This piece sits on the lift motor's shaft, drives the lift belt and carries the holding brake's disc. Heights are from the motor's flange face.

- Shaft: 8 mm, ends at 25, with a flat 0.5 mm deep from 7 to the end.
- Belt: HTD 5M, 9 mm wide, centred at 12.25; 24 teeth are needed for the ratio.
- A mounting plate below ends at 4.
- A separate flange ring, 42 mm across, 1.5 thick and with a 29.93 mm bore, is pressed onto the lower end.
- Brake: a fixed plate from 29 to 32 with an 18 mm hole, then the disc from 32 to 36 with a 12 mm square hole. The disc must float along the shaft.

The motor gives up to 0.96 N m and the brake 0.5 N m. The belt already hangs on the other pulley; the piece is laid in its loop and slid onto the shaft from above with it. We build 1,000 a year.

Belt, shaft and brake sit one above another, so I make it a single stepped piece, 31.5 mm long.

The toothed part is 10.5 mm wide, centred on the 9 mm belt. Above it is a fixed 42 mm flange. A second fixed flange would block the tooth cutter, so the lower end has a 30 mm seat, inside the tooth roots, for the pressed ring.

Next comes a hub of 22 mm, which ends 1 mm below the brake's plate. Two M4 set screws at 90° go in at height 22, 3 mm below the shaft's end, and one bears on the flat.

The top is an 11.9 mm square, 9 mm long, with corners turned from 16.8 to 15.6 mm, which leaves 1.2 mm all round in the 18 mm hole. The disc slides on it with 0.1 mm of play.

Round the 8 mm bore the square leaves under 2 mm of wall, hence 7075-T6. It is turned, then teeth and square are milled; anodising resists wear.

CAD program (build123d, mm):

```python
"""Lift pulley. On the lift motor's shaft; its square end drives the brake disc. z = 0 is the lower end of the teeth, 7 mm above the motor's flange face."""

import math
from collections import namedtuple
from build123d import *

def polar(radius, angle, centre=(0, 0)):
    return centre[0] + radius * math.cos(math.radians(angle)), centre[1] + radius * math.sin(math.radians(angle))


LEAD_IN = 0.5
Frame = namedtuple("Frame", "size flange_t pilot_d pilot_h pcd screw shaft_d shaft_l")
FRAME_40 = Frame(40, 5, 30, 2.5, 46, 4, 8, 25)
SEAL_LEAD_IN = 0.3
Tooth = namedtuple("Tooth", "pitch back land half depth groove_r tip_round")  # the belt's tooth as (half width, depth), then the pulley's groove
HTD_5M = Tooth(5, 1.17, 0.57, ((0.57, 1.95), (1.15, 1.52), (1.46, 0.85), (1.55, 0.2), (1.91, 0)), 2.2, 1.6, 0.48)
Belt = namedtuple("Belt", "tooth teeth width large small heading z")
LIFT_BELT = Belt(HTD_5M, 95, 9, 34, 24, 169.5, 285.25)
LIFT_PULLEY_FACE = 10.5
LIFT_PULLEY_FLANGE = (42, 1.5)
LIFT_PULLEY_HUB = (22, 9)
FLANGE_SEAT_D = 30
SQUARE, SQUARE_D, SQUARE_L, LIFT_SET_SCREW_Z = 12, 15.6, 9, 15


def pitch_r(tooth, teeth):
    return teeth * tooth.pitch / (2 * math.pi)


UPRIGHT = (Align.CENTER, Align.CENTER, Align.MIN)


def half_section(*points):
    """A polygon of (radius, z), to be revolved about z."""
    with BuildSketch(Plane.XZ) as section:
        Polygon(*points, align=None)
    return section.sketch


def tip_r(tooth, teeth):
    return pitch_r(tooth, teeth) - tooth.land


def groove_centres(tooth, teeth):
    """The centres of the groove on +x and of the round on the tooth's tip beside it; the round touches both the groove and the rim."""
    tip = tip_r(tooth, teeth)
    groove, corner, apart = tip - tooth.depth + tooth.groove_r, tip - tooth.tip_round, tooth.groove_r + tooth.tip_round
    return Vector(groove, 0), Vector(polar(corner, math.degrees(math.acos((groove**2 + corner**2 - apart**2) / (2 * groove * corner)))))


def toothed_outline(tooth, teeth, z):
    """A pulley's section: round grooves, the first on +x, between teeth with rounded tips."""
    (groove, corner), tip = groove_centres(tooth, teeth), tip_r(tooth, teeth)
    flank, land = groove + (corner - groove).normalized() * tooth.groove_r, corner.normalized() * tip
    with BuildLine() as one_pitch:
        RadiusArc((land.X, -land.Y), (flank.X, -flank.Y), -tooth.tip_round)
        ThreePointArc((flank.X, -flank.Y), (tip - tooth.depth, 0), flank)
        RadiusArc(flank, land, -tooth.tip_round)
        RadiusArc(land, Vector(land.X, -land.Y).rotate(Axis.Z, 360 / teeth), -tip)
    with BuildSketch(Plane.XY.offset(z)) as outline:
        make_face([edge.rotate(Axis.Z, 360 * k / teeth) for k in range(teeth) for edge in one_pitch.edges()])
    return outline.sketch


def set_screw_places(radius, z):
    """Two radial places, on +x and +y, with z pointing outward."""
    return [Rot(0, 0, turn) * Pos(radius, 0, z) * Rot(0, 90, 0) for turn in (0, 90)]


(flange_d, flange_t), (hub_d, hub_l), hole, c = LIFT_PULLEY_FLANGE, LIFT_PULLEY_HUB, FRAME_40.shaft_d / 2, LEAD_IN
face, seat = LIFT_PULLEY_FACE, FLANGE_SEAT_D / 2
hub, square = face + flange_t, face + flange_t + hub_l
top = square + SQUARE_L
with BuildPart() as pulley:
    revolve(half_section((hole + c, -flange_t), (seat - SEAL_LEAD_IN, -flange_t), (seat, SEAL_LEAD_IN - flange_t), (seat, face), (flange_d / 2, face), (flange_d / 2, hub), (hub_d / 2, hub), (hub_d / 2, square), (SQUARE_D / 2, square), (SQUARE_D / 2, top - 1), (SQUARE_D / 2 - 1, top), (hole, top), (hole, c - flange_t)), Axis.Z)
    with BuildSketch():
        add(toothed_outline(HTD_5M, LIFT_BELT.small, 0))
        Circle(hole, mode=Mode.SUBTRACT)
    extrude(amount=face, dir=(0, 0, 1))
    with BuildSketch(Plane.XY.offset(square)):
        Circle(hub_d / 2)
        Rectangle(SQUARE - 0.1, SQUARE - 0.1, mode=Mode.SUBTRACT)
    extrude(amount=SQUARE_L, mode=Mode.SUBTRACT)
    with Locations(set_screw_places(0, LIFT_SET_SCREW_Z)):
        Cylinder(2, hub_d / 2, align=UPRIGHT, mode=Mode.SUBTRACT)

result = pulley.part
```
